In a small radio-driven school robot this level plate carries the receiver and, on three standoffs, the controller above it: under 0.5 kg in all, indoors. With the front left support as datum (x to the rear, y to the right, mm), it rests on No. 8-32 standoffs at (0, 0), (101.6, 0), (0, 114.3) and (76.2, 114.3), takes the upper standoffs at (0, 12.7), (0, 101.6) and (50.8, 101.6) and the receiver's screws at (12.7, 50.8) and (50.8, 50.8), and needs 4.6 mm square holes for wire clips at (38.1, 0), (88.9, 12.7) and (38.1, 114.3) and for a cable tie at (63.5, 76.2) and (76.2, 76.2). A battery lying askew behind it leaves room to x = 112 where y is below 32, and to x = 86 elsewhere; 2,000 plates are needed a year.

All the points lie on a 12.7 mm grid, so the plate gets the full field of 4.6 mm square holes, and screws, clips and tie all find theirs. The main field is 7 by 10 holes, 88.9 x 127 mm.

The support at (101.6, 0) lies beyond that field, but a full-width plate reaching it would run into the battery. Only the rear left corner is therefore extended, by a tab of 2 by 3 holes that ends at x = 108 and y = 31.8. The tab also holds the clip at (88.9, 12.7).

With less than 5 N spread over four supports, 1.2 mm DC01 is ample. A turret press punches the squares, the diamonds between them and the stepped outline with shared tools, so the odd shape needs no die of its own. The plate stays flat, and is deburred and zinc plated.

CAD program (FreeCAD, mm):

```python
"""Lower deck. The origin is its front left corner, on the underside; the front left support, the brief's datum, is at (6.35, 6.35)."""

import math

import FreeCAD as App
import Part
from FreeCAD import Vector

PITCH = 12.7
SQUARE, DIAMOND = 4.6, 2.8
SHEET = 1.2
LOWER_DECK = (7, 10)
DECK_TAB = (2, 3)


def square(x, y):
    return Part.makePlane(SQUARE, SQUARE, Vector(x - SQUARE / 2, y - SQUARE / 2, 0))


def diamond(x, y):
    r = DIAMOND / math.sqrt(2)
    points = [Vector(x + r, y, 0), Vector(x, y + r, 0), Vector(x - r, y, 0), Vector(x, y - r, 0)]
    return Part.Face(Part.makePolygon(points + points[:1]))


def perforated(columns, rows, tab=None):
    """A plate from its corner: square holes, with diamonds between them that also notch the edges."""
    plate = Part.makePlane(columns * PITCH, rows * PITCH)
    fields = [(0, columns, rows)]
    if tab:
        across, up = tab
        plate = plate.fuse(Part.makePlane(across * PITCH, up * PITCH, Vector(columns * PITCH, 0, 0)))
        plate = plate.removeSplitter()
        fields.append((columns, across, up))

    # The fields share the diamonds along their common edge
    cells, corners = set(), set()
    for start, across, up in fields:
        cells.update((start + i, j) for i in range(across) for j in range(up))
        corners.update((start + i, j) for i in range(across + 1) for j in range(up + 1))

    holes = [square((i + 0.5) * PITCH, (j + 0.5) * PITCH) for i, j in sorted(cells)]
    holes += [diamond(i * PITCH, j * PITCH) for i, j in sorted(corners)]
    return plate.cut(holes).Faces[0]


def flat_plate(columns, rows, tab=None, thickness=SHEET):
    return perforated(columns, rows, tab).extrude(Vector(0, 0, thickness))


result = flat_plate(*LOWER_DECK, DECK_TAB)
Part.show(result)
```
